Design the pinion that drives the second planetary stage of a robot joint. It takes 16.2 N m at peak from the first stage's carrier and turns at up to 360 rpm in grease.

All positions are from the front of its bearing. A 6 × 12 × 4 ball bearing sits at 0 to 4 and holds the pinion along the axis; the bearing is clamped to it by an M3 screw and washer from the front. Three planets on a 31.5 mm circle surround it from 5.9 to 17.9: 30 teeth, module 0.7, profile shift -0.3, 20° pressure angle, standard centre distance, 0.05 mm backlash. A plate with a 10.6 mm hole lies at 4 to 5.5, and a cage with an 18 mm bore beyond it. The carrier is 3 mm thick, from 21 to 24, and must be fixed to the pinion without slip.

A centre distance of 15.75 mm with 30-tooth planets of module 0.7 leaves 15 teeth for the sun. Its shift of +0.3 balances the planets' and thickens its roots. Each mesh carries 16.2 / 3 / 5.25 mm = 1.03 kN, so the teeth are 16MnCr5, hobbed and case-hardened.

The same teeth run on to the rear end, where their tips are ground down to 11.42 mm. They form the spline that is pressed into the carrier, and one hobbing pass cuts both. Over 3 mm of length the spline's flanks see about 85 MPa.

In front, a 7.5 mm shoulder passes the plate's hole and stops the bearing's inner ring, which sits on a ground 6 mm journal. The journal is 3.8 mm long and starts 0.2 mm behind the bearing's front, because the bearing's ring may be 0.12 mm narrow: on a journal of the full 4 mm the washer would then stop on the journal and leave the ring loose by that much. Even with the narrowest ring, 0.08 mm stays open between washer and journal, so the screw clamps the ring. The M3 thread in the journal is 5.1 mm deep and is kept out of the hardening, because the wall round it is thin. The sun has no second bearing; its three planets centre the toothed end.

The model, in CadQuery:

```python
"""Output sun. Its bearing's front is at z = 0; sizes that end in _Z are measured from the actuator's output face, 5.5 mm ahead of it."""

import math
import cadquery as cq

LEAD = 0.3
PRESS = 0.02
PITCH = {2: 0.4, 2.5: 0.45, 3: 0.5, 4: 0.7}
RUN_OUT = 1.75  # pitches drilled beyond a blind thread
ROLLER_BEARING_WIDTH = 5
SUN_BEARING_BORE, SUN_BEARING_WIDTH = 6, 4
MODULE, SUN_TEETH, BACKLASH, SPLINE_D = 0.7, 15, 0.05, 11.4
SHIFT = 0.3
PRESSURE_ANGLE = 20
FLANGE_LIP = 4.5
CLAMP_Z = FLANGE_LIP + ROLLER_BEARING_WIDTH
SUN_Z = CLAMP_Z - SUN_BEARING_WIDTH
CARRIER_Z = 26.5
CARRIER_T = 3
SUN_SHOULDER_D, SUN_SHOULDER_L, SUN_THREAD, SUN_THREAD_L = 7.5, 1.8, 3, 5.3  # the thread's depth counts from the bearing's front
SUN_NIP = 0.2  # the journal starts this far behind the bearing's front, so that the washer clamps a ring that is 0.12 narrow


def polar(radius, angle):
    return radius * math.cos(math.radians(angle)), radius * math.sin(math.radians(angle))


def corners(profile):
    """The (radius, z) corners of a turned profile given as (diameter, z) or (diameter, z, chamfer)."""
    points, out = [(d / 2, z) for d, z, *_ in profile], []
    for k, (here, (_, _, *size)) in enumerate(zip(points, profile)):
        for other in (points[k - 1], points[(k + 1) % len(points)]) if size else ():
            out.append(tuple(a + (b - a) * size[0] / math.dist(here, other) for a, b in zip(here, other)))
        if not size:
            out.append(here)
    return out


def tapped_hole(d, depth):
    """The room of a blind thread and its drilled run-out, up from z = 0."""
    drilled = cq.Workplane("XY").circle((d - PITCH[d]) / 2).extrude(depth + RUN_OUT * PITCH[d])
    return cq.Workplane("XY").circle(d / 2).extrude(depth).union(drilled)


def tip_d(module, teeth, shift):
    return module * (teeth + 2 + 2 * shift)


def tooth_gaps(module, teeth, shift, thinning, length):
    """The room around involute teeth."""
    alpha = math.radians(PRESSURE_ANGLE)
    base = module * teeth / 2 * math.cos(alpha)
    # bottom of the gap, start and end of the flank, top of the tooth
    bottom, start, end, top = [module * (teeth / 2 + shift + height) for height in (-1.25, -1, 1, 1)]

    def half_angle(r):
        roll = math.acos(min(base / r, 1))
        thickness = math.pi / 2 + 2 * shift * math.tan(alpha) - thinning / module
        return math.degrees(thickness / teeth + math.tan(alpha) - alpha - math.tan(roll) + roll)

    step, flank = 360 / teeth, (start + end) / 2
    gaps = cq.Workplane("XY").circle(tip_d(module, teeth, shift)).moveTo(*polar(start, -half_angle(start)))
    for k in range(teeth):
        middle = k * step
        gaps = (
            gaps.threePointArc(polar(flank, middle - half_angle(flank)), polar(end, middle - half_angle(end)))
            .threePointArc(polar(top, middle), polar(end, middle + half_angle(end)))
            .threePointArc(polar(flank, middle + half_angle(flank)), polar(start, middle + half_angle(start)))
            .threePointArc(polar(bottom, middle + step / 2), polar(start, middle + step - half_angle(start)))
        )
    return gaps.close().extrude(length)


SUN_TEETH_FROM, SUN_L = SUN_BEARING_WIDTH + SUN_SHOULDER_L, CARRIER_Z + CARRIER_T - SUN_Z
SUN_TIP_D = tip_d(MODULE, SUN_TEETH, SHIFT)
OUTPUT_SUN_PROFILE = [
    (0, SUN_NIP), (SUN_BEARING_BORE, SUN_NIP, LEAD), (SUN_BEARING_BORE, SUN_BEARING_WIDTH), (SUN_SHOULDER_D, SUN_BEARING_WIDTH), (SUN_SHOULDER_D, SUN_TEETH_FROM),
    (SUN_TIP_D, SUN_TEETH_FROM, LEAD), (SUN_TIP_D, SUN_L - CARRIER_T),
    (SPLINE_D + PRESS, SUN_L - CARRIER_T), (SPLINE_D + PRESS, SUN_L, LEAD), (0, SUN_L)]

thread = tapped_hole(SUN_THREAD, SUN_THREAD_L)
sun = (
    cq.Workplane("XZ")
    .polyline(corners(OUTPUT_SUN_PROFILE))
    .close()
    .revolve(360, (0, 0, 0), (0, 1, 0))
    .cut(tooth_gaps(MODULE, SUN_TEETH, SHIFT, BACKLASH / 2, SUN_L))
    .cut(thread)
)

result = sun
```
